Under the load lock of an etch module hangs a sheet cover, open below and 297 mm wide inside. This part closes the opening and steadies the lines that pass it; 30 a year are needed. Datum is the middle of the cover's rear lower edge, seen from the operator's end. The cover's front wall is 551.5 mm ahead. Its sides have screw holes for M4, 14 mm above the edge, at 229 and 537 mm. Two vacuum hoses of 20 mm pass side by side, 22 mm between centres, 239 mm ahead and 20 mm to the left, and two 14 mm cable conduits at 389 mm, also 20 mm left. M5 cable mounts are wanted at 399 mm, 50 mm right and 90 mm left. It carries only the weight of these lines, indoors.

With so little load, stiffness in handling and threads for the screws decide the sheet. I take 2 mm DC01, laser-cut and folded to a shallow U with 25 mm sides. The M4 screws come through the cover from outside, so the sides themselves are tapped, with nearly three turns in 2 mm, and no loose nuts are needed where a hand can't reach.

The U is 296 mm wide outside, to sit between the cover's walls, and 549 mm long, which leaves 2.5 mm at the front so that it can be lifted in from below. Across the width, the full 297 mm would leave no play at all: folding can easily put tray or cover half a millimetre out, and then it jams. The screws take up the half millimetre on each side.

Two 50 mm holes take grommets with a 45 mm bore. The hose pair spans 42 mm, so that sets the size, and the conduits get the same hole to keep one grommet. Two M5 threads in the floor take the cable mounts, close to where the conduits come up.

CAD program (build123d, mm):

```python
"""Cover tray. The origin is 21 mm behind the brief's datum; ahead is -y, right is +x and up is +z."""

from build123d import *

UP = (0, 0, 1)
RIGHT = (1, 0, 0)
BACK = (0, 1, 0)
SHEET = 2
LOCK_W = 300
LOCK_L = 574
LOCK_FLANGE_T = 20
COVER_T = 1.5
TRAY_PLAY = 0.5  # on each side, for what folding puts out
COVER_FOOT_SCREWS = (-558, -250)
TRAY_HOLES = [(-20, -410), (-20, -260)]
TRAY_TIES = [(50, -420), (-90, -420)]
CUT = Mode.SUBTRACT
BELOW = (Align.CENTER, Align.CENTER, Align.MAX)


def seat(point, way=UP, across=None):
    """A place whose z points along way."""
    way = Vector(way).normalized()
    across = Vector(across or (BACK if abs(way.X) > 0.9 else RIGHT))
    return Location(Plane(origin=point, x_dir=across - way * across.dot(way), z_dir=way))


def seats(points, way=UP, frame=Pos()):
    return [frame * seat(point, way) for point in points]


def level(points, z):
    return [(point[0], point[1], z) for point in points]


def profile(plane, points):
    """A closed outline; a third number rounds that corner."""
    with BuildSketch(plane) as outline:
        Polygon(*[point[:2] for point in points], align=None)
        for u, v, r in [point for point in points if len(point) == 3]:
            fillet(outline.vertices().sort_by_distance((u, v, 0))[0], r)
    return outline.sketch


def prism(plane, points, start, end, mode=Mode.ADD):
    extrude(profile(plane.offset(start), points), end - start, dir=plane.z_dir, mode=mode)


def drill(places, d, depth):
    """Holes that go in against each place's z; a tapped hole has its thread's major diameter."""
    with Locations(*places):
        Cylinder(d / 2, depth, align=BELOW, mode=CUT)


def fold(plane, points, start, end, t=SHEET):
    """Sheet folded along an anticlockwise outer line, with an inside radius of one thickness."""
    line = [Vector(*point) for point in points]
    inward = [Vector(UP).cross(b - a).normalized() for a, b in zip(line, line[1:])]
    mitres = [inward[0], *[(a + b) / (1 + a.dot(b)) for a, b in zip(inward, inward[1:])], inward[-1]]
    inner = [tuple(point + mitre * t)[:2] for point, mitre in zip(line, mitres)][::-1]
    prism(plane, [points[0], *[(*q, 2 * t) for q in points[1:-1]], points[-1], inner[0], *[(*q, t) for q in inner[1:-1]], inner[-1]], start, end)


x = LOCK_W / 2 - COVER_T - TRAY_PLAY
with BuildPart() as p:
    fold(Plane.XZ, [(-x, 25), (-x, 0), (x, 0), (x, 25)], LOCK_FLANGE_T + 1, LOCK_L - 4)
    drill(seats([(x, y, 14) for y in COVER_FOOT_SCREWS], RIGHT), 4, 2 * x)
    drill(seats(level(TRAY_HOLES, SHEET)), 50, SHEET)
    drill(seats(level(TRAY_TIES, SHEET)), 5, SHEET)

result = p.part
```
